- Outer, folding length of a drone's arm: carries one rotor drive. Six per aircraft, 12,000 a year, so price ranks before stiffness.
- Datum: the fold pivot, measured outward along the arm.
- Inner end: a nylon spigot, 36.7 mm across, reaches from a shoulder at 60 to 115 and is glued in. Two 4 mm spring pins enter from the sides at 65.5, in case the glue lets go.
- A locking sleeve with a 40.4 mm bore and a rubber ring slides along the outside, as far as 122.
- Outer end: the drive clamps on a 40 mm round, with its rotor axis at 465 and 35 mm of tube beyond.
- Leads with XT60 plugs pass inside.
- Thrust: 60 N in hover, 150 N at peak, upward.
- Sun, showers, -10 to 45 °C.

Everything that touches this part wants a plain round tube, so it is stock cut to 440 mm, with two holes. The spigot sets the bore at 37 mm, which leaves 0.15 mm a side for glue and makes the wall 1.5 mm.

Just beyond the spigot, peak thrust gives 150 N × 350 mm = 52.5 N·m. Over a section modulus of 1,683 mm³ that is 31 MPa, which phenolic laminate can bear. Carbon would be far stiffer, but price comes first here. The cost is flex: with a modulus near 7,000 MPa, the tube bends about 4 mm at the rotor in hover, and flight tests must show that this is acceptable.

The pin holes are drilled in the sides, near the neutral axis, where the thrust stresses them least. They lie 5.5 mm from the end. The outside has no step or fitting, so the sleeve slides freely.

CAD program (CadQuery, mm):

```python
"""Arm tube."""

import cadquery as cq

ARM_REACH = 500                  # pivot to tube end; opened, the tube ends lie on a circle of 1670
TUBE_D, TUBE_WALL = 40, 1.5      # the standard 40 mm motor seat
TUBE_START = 60
TUBE_PIN_X, TUBE_PIN = 65.5, (4, 5)                         # two flush spring pins tie tube and spigot together under the locking sleeve

tube = (
    cq.Workplane("YZ", origin=(TUBE_START, 0, 0))
    .circle(TUBE_D / 2)
    .circle(TUBE_D / 2 - TUBE_WALL)
    .extrude(ARM_REACH - TUBE_START)
)
pins = (
    cq.Workplane("XZ", origin=(TUBE_PIN_X, 0, 0))
    .circle(TUBE_PIN[0] / 2)
    .extrude(TUBE_D, both=True)
)

result = tube.cut(pins)
```
